- Joins the plus contact of one AA cell to the minus spring of the next, inside a plastic battery case.
- Lies flat on a 1.5 mm end wall. Datum: the plus hole; the minus hole is 16 mm to one side on the same level.
- A hollow rivet with a 2 mm body and a 3.8 mm flange holds each end. At the minus end the spring's wire eye is clamped on top.
- Room: a rib starts 3.6 mm from the plus hole, on the side away from the minus hole. The flat part of the wall ends about 3.4 mm below the hole line.
- Carries up to 1.3 A. Springs press the cells with up to 4.7 N.
- Must stay bright and conducting in a classroom cupboard.
- 30,000 a year.

This is a flat link with two holes, so it is blanked from brass strip in one die and nickel-plated against tarnish.

The room around the plus hole sets its outline. A 6.4 mm strip with round ends reaches 3.2 mm from each hole centre. It therefore clears the rib by 0.4 mm and stays on the flat of the wall. The holes are 2.1 mm for the 2 mm rivets, with 2.15 mm of metal around them, so the plus end's 3.8 mm flange bears fully on brass.

A thickness of 0.25 mm is enough because the wall backs the strip everywhere. The section is 1.6 mm². Over 16 mm that is about 0.6 milliohm, a loss of under 1 mV at 1.3 A. Thicker strip would only take length from the springs.

The part in OpenSCAD (millimetres):

```openscad
// Bridge contact.

$fn = 96;

CELL_PITCH = 16;
CONTACT_T = 0.25;
CONTACT_W = 6.4;
EYELET_HOLE = 2.1;
reach = CELL_PITCH;
far_hole = EYELET_HOLE;

linear_extrude(CONTACT_T)
    difference() {
        hull()
            for (x = [0, reach])
                translate([x, 0]) circle(d = CONTACT_W);
        circle(d = EYELET_HOLE);
        translate([reach, 0]) circle(d = far_hole);
    }
```
